This is the outer side plate of the bridge's right end carriage. Datum: midway between the axles, at axle height.

- Two 40 mm axles at ±400 mm, 6 kN on each seat. A keeper for each has M8 screws 28 mm to either side and 28 mm up.
- A 30 mm drive shaft at -60, 17 mm down. Its flanged bearing sits outside, with M10 screws on an 83 mm square. The shaft goes in with its 66 mm pinion fitted.
- Two M18 x 1 limit switches at ±180, 102 mm down.
- A top plate with its underside 145 mm up, and end plates at ±560.
- Two cabinet posts, 60 mm wide, on the outer face at -280 and +320, starting 32 mm down.

The side beam's top is 52 mm down. Its side passes 10 mm inside your plate, with screw heads 5.3 mm and switch dogs 6 mm proud. Wet, gritty surroundings. 30 a year.

Everything here meets one flat plane, so a laser-cut S235 plate does it, welded into the end carriage. I make it 20 mm thick. An axle seat then carries 6,000 / (40 x 20) = 7.5 MPa, and the M10 and M18 threads have good length.

The lower edge runs 45 mm below the axles, which leaves 25 mm of steel under each seat and clears the beam's top by 7 mm. The lower bearing screws and the switches sit deeper than that. So the middle 420 mm drops another 82 mm as a lug, which passes outside the beam and clears its screw heads by 4.7 mm and the switch dogs by 4 mm.

The shaft's hole is 72 mm, so the 66 mm pinion passes through it.

Welding would pull the axle seats out of line, so they are bored afterwards, together with the opposite plate. The threads are cut then too. The keepers' holes hold the work during boring.

CAD program (CadQuery, mm):

```python
"""Cabinet cheek.

The sketch's origin is midway between the axles, at the lower edge beside the lug, 45 mm below the brief's datum; y is up and the outer face is at z = CHEEK_T.
END_Y and AXLE_Z are the brief's datum in the machine's coordinates, in which CROSS_Y, END_TOP and all names in _Z are given too.
WHEEL_Y and SWITCH_Y count from END_Y, KEEPER_HOLES from each axle.
"""

import cadquery as cq

SOLE_Z, SOLE_T = 1125, 15
WEB_H = 100
TROUGH_T = 12
TROUGH_Z = SOLE_Z + SOLE_T + WEB_H
RAIL_Z = TROUGH_Z + TROUGH_T
FLAT_RAIL_H = 40
DOG_Z = 1290
MODULE = 3
PINION_TEETH = 20
RACK_H = 30
PINION_R = MODULE * PINION_TEETH / 2
RACK_LINE = RACK_H - MODULE
SIDE_RACK_Z = 1318
END_Y = 1380
END_L = 1160
END_TOP = 1557
END_PLATE_T = 20
CHEEK_Z, CHEEK_T, LUG_L, LUG_Z = 1347, 20, 420, 1265
WHEEL_Y = 400
WHEEL_D = 200
AXLE_D = 40
AXLE_Z = RAIL_Z + FLAT_RAIL_H + WHEEL_D / 2
KEEPER_HOLES = [(-28, 28), (28, 28)]
SWITCH_Y = 180
CROSS_Y = 1320
CROSS_Z = SIDE_RACK_Z + RACK_LINE + PINION_R
UNIT_BOLTS = 83


def square(side):
    return [(a * side / 2, b * side / 2) for a in (-1, 1) for b in (-1, 1)]


KEEPER_SCREWS = [(END_Y + axle + y, AXLE_Z + z) for axle in (-WHEEL_Y, WHEEL_Y) for y, z in KEEPER_HOLES]
tapped_holes = [(8, y, z) for y, z in KEEPER_SCREWS] + [(18, END_Y + y, DOG_Z) for y in (-SWITCH_Y, SWITCH_Y)]

half, high, low = END_L / 2 - END_PLATE_T, END_TOP - CHEEK_T - CHEEK_Z, LUG_Z - CHEEK_Z
outline = [
    (-half, 0),
    (-LUG_L / 2 - 20, 0),
    (-LUG_L / 2, low),
    (LUG_L / 2, low),
    (LUG_L / 2 + 20, 0),
    (half, 0),
    (half, high),
    (-half, high),
]
plate = (
    cq.Workplane("XY")
    .polyline(outline)
    .close()
    .pushPoints([(y, AXLE_Z - CHEEK_Z) for y in (-WHEEL_Y, WHEEL_Y)])
    .circle(AXLE_D / 2)
    .pushPoints([(CROSS_Y - END_Y, CROSS_Z - CHEEK_Z)])
    .circle(72 / 2)
    .pushPoints([(CROSS_Y - END_Y + y, CROSS_Z - CHEEK_Z + z) for y, z in square(UNIT_BOLTS)])
    .circle(10 / 2)
)
for d, y, z in tapped_holes:
    plate = plate.pushPoints([(y - END_Y, z - CHEEK_Z)]).circle(d / 2)

result = plate.extrude(CHEEK_T)
```
